The breaker window of an outdoor charger is closed by a clear plastic flap, only 2 mm thick, which a small key lock draws down. I need the seal between flap and window frame.

Take the window's centre as datum. The window is 78 × 83 mm with 4 mm corners. Round it, from 1.4 to 2.6 mm outside its edge, runs a bead 1 mm high. With the flap locked, 1.4 mm remains between the bead's top and the flap's inner face. That face is flat over 84.9 × 89.9 mm, with corners of about 7.5 mm, and the seal is carried there.

It must keep out rain to IP54 and recover after months shut in sun and frost. It must not push hard enough to bow the flap: stay under 20 N in all. Leave the view of the breaker free. Quantity: 20,000 a year.

The limit on force decides the material: soft closed-cell EPDM foam, rated no more than 20 kPa at 25% squeeze. The bead squeezes it by 30%, which takes about 20 × 30 / 25 = 24 kPa. It presses on about 328 mm × 1.2 mm = 394 mm², which makes 394 × 0.024 = 9.5 N. The bead is narrower than the foam is thick, so it also drags down the foam beside it. If the load spreads by half the depth to each side, the foam is (2 / 1.2) / ln(3.2 / 1.2) = 1.7 times as stiff, and the seal pushes back with about 16 N. A foam of 35 kPa would push with about 28 N, which is too much. Closed cells keep water from soaking through.

At 2 mm thick, the foam is pressed by 0.6 mm, or 30%, in the 1.4 mm gap. That leaves some squeeze where the flap bows.

The ring is 84.8 × 89.8 mm outside, which just fits the flap's flat face. Its opening is 77.6 × 82.6 mm, so it hides only 0.2 mm of the window on each side. The band is 3.6 mm wide and overlaps the bead by 1.6 mm inside and 0.8 mm outside, which allows for play in the hinge.

A flat ring of one thickness is cut from sheet on a steel-rule die and stuck to the flap.

CAD program (CadQuery, mm):

```python
"""Flap seal."""

import cadquery as cq

WALL = 3
WELL = (78, 83, 4)
FLAP_SEAL_T = 2


def rounded(size, height, grow=0):
    """A block on a rectangle (width, height, corner radius), grown all round."""
    return (
        cq.Workplane("XY")
        .rect(size[0] + 2 * grow, size[1] + 2 * grow)
        .extrude(height)
        .edges("|Z")
        .fillet(size[2] + grow)
    )


seal = rounded(WELL, FLAP_SEAL_T, grow=WALL + 0.4).cut(
    rounded(WELL, FLAP_SEAL_T, grow=-0.2)
)

result = seal
```
